Closing the front of a water pump at 10 bar, this cover takes a G1 suction pipe on the shaft axis and needs a G1/4 port near the top for venting and one near the bottom for draining. Measured forward from the pump body's end face, the first impeller's 46 mm neck, with a 40 mm eye, runs from 5 to 14 mm, its 150 mm rim lies level with the face, and the shaft end with its locknut reaches 24.5 mm; the body's spigot is 183.94 mm across, with a shoulder 10 mm behind the face and, in a 3.3 mm long rebate at its front end, an O-ring of 2.5 mm cord on a 180 mm seat, on which the cover must seal. Eight M8 bolts on a 210 mm circle, the first 22.5° from horizontal, come from behind, end 14 mm forward of the face and pull 7.5 kN each; 10,000 covers are needed a year.

Pressure over the 184 mm spigot pushes with 26.6 kN, or 3.3 kN a bolt, so the bolts' 7.5 kN keeps the joint shut. Grey iron, sand cast and then machined, suits a thick, stiff cover with many bosses.

The wall is dished and 10 to 13 mm thick. Eight lugs 21 mm deep are tapped right through for the M8 bolts. The recess is 7 mm deep, so the rim stops 3 mm short of the body's shoulder and the clamping load passes through the end face. Its 184 mm bore squeezes the O-ring's cord from 2.5 to 2 mm.

A collar inside, bored to 46.5 mm, overlaps the impeller's neck by 7 mm with a 0.25 mm gap to limit backflow. The inlet opens from 30.5 mm behind the thread to 40 mm at the eye. The vent and drain sit 71 mm above and below the axis, near the edge of the chamber.

CAD program (build123d, mm):

```python
"""Suction cover. The origin is on the shaft axis, 14 mm forward of the pump body's end face; z runs back toward the body, y up."""

import math
from build123d import *

STOCK, DRAFT = 2, 1.5  # on the iron castings
PORT_D = 33.25
PORT_CORE = 30.5
PORT_DEPTH = 19
PLUG_D = 13.16
PLUG_CORE = 11.8
TIE_COUNT = 8
TIE_R = 105
TIE_D = 8
LUG_R = 114
CASING_R = 97
SPIGOT_R = 92
RECESS_L = 7
COVER_L, INLET_Z, BOSS_Z, BOSS_Y, BOSS_DEPTH = 21, -38, -14, 71, 24
BODY_FRONT = 30
PORT_BOSS_R = 26.5
FILL_THREAD = 16
WALL_FRONT = -18
IMPELLER_L = 24
EYE_R = 20
NECK_R = 23
RUN_GAP = 0.25
SIDE_GAP = 2
BODY_X = COVER_L - RECESS_L + BODY_FRONT
FIRST_X = BODY_X + WALL_FRONT - SIDE_GAP


def polar(r, angle):
    return r * math.cos(math.radians(angle)), r * math.sin(math.radians(angle))


TIES = [polar(TIE_R, (k + 0.5) * 360 / TIE_COUNT) for k in range(TIE_COUNT)]
UP, DOWN = (Align.CENTER, Align.CENTER, Align.MIN), (Align.CENTER, Align.CENTER, Align.MAX)
CUT = Mode.SUBTRACT


def outline(*corners, on=Plane.XZ):
    with BuildSketch(on) as sketch:
        Polygon(*[c[:2] for c in corners], align=None)
        for c in corners:
            if len(c) == 3:
                fillet(sketch.vertices().sort_by_distance((*c[:2], 0))[0], c[2])
    return sketch.sketch


def tie_lugs(root, half, z, length):
    with BuildPart() as lugs:
        with BuildSketch(Plane.XY.offset(z)):
            with PolarLocations(0, TIE_COUNT, 180 / TIE_COUNT):
                add(outline((root, -half), (LUG_R, -9, 3), (LUG_R, 9, 3), (root, half), on=Plane.XY))
        extrude(amount=length, taper=DRAFT)
    return lugs.part


def inlet_passage():
    with BuildPart() as water:
        revolve(outline((0, -60), (13, -60), (13, -17), (EYE_R, -2), (EYE_R, 23), (0, 23)))
    return water.part


def cover_blank():
    back, floor, mouth = COVER_L + STOCK, COVER_L - RECESS_L + STOCK, INLET_Z - STOCK
    with BuildPart() as cover:
        add(tie_lugs(84, 20, back, -back))
        fillet(cover.edges().group_by(Axis.Z)[0], 1.5)
        revolve(outline((0, mouth), (PORT_BOSS_R, mouth), (28, -13, 5), (60, -8.5, 150), (89.5, -3, 3), (92.5, -0.3, 5),
                        (CASING_R - 0.6, 0.2, 1.5), (CASING_R, back), (0, back)))
        revolve(outline((0, back), (90, back), (89.7, floor, 3), (77, floor), (76, 8, 4), (58, 3, 40), (31, -2.5, 4), (30, 7, 2), (0, 7)), mode=CUT)
        with BuildSketch(Plane.XY.offset(BOSS_Z - STOCK)):  # bosses of the air cock and the drain
            with Locations((0, BOSS_Y), (0, -BOSS_Y)):
                Circle(11.5)
        extrude(amount=16, taper=-8)
    return cover.part


floor, neck = COVER_L - RECESS_L, FIRST_X - IMPELLER_L - SIDE_GAP
with BuildPart() as cover:
    add(cover_blank())
    add(inlet_passage(), mode=CUT)
    revolve(outline((0, neck), (NECK_R + RUN_GAP, neck), (NECK_R + RUN_GAP, floor), (SPIGOT_R, floor), (SPIGOT_R, COVER_L - 1.5),
                    (SPIGOT_R + 0.7, COVER_L), (120, COVER_L), (120, 30), (0, 30)), mode=CUT)  # neck bore and recess
    split(bisect_by=Plane.XY.offset(INLET_Z))
    with Locations((0, 0, INLET_Z)):
        Cylinder(PORT_D / 2, PORT_DEPTH, align=UP, mode=CUT)
        Hole(PORT_CORE / 2)
    with Locations((0, BOSS_Y, BOSS_Z), (0, -BOSS_Y, BOSS_Z)):
        Cylinder(14, 5, align=DOWN, mode=CUT)
        Cylinder(PLUG_D / 2, FILL_THREAD, align=UP, mode=CUT)
        Cylinder(PLUG_CORE / 2, BOSS_DEPTH, align=UP, mode=CUT)
    with Locations(*TIES):
        Hole(TIE_D / 2)

result = cover.part
```
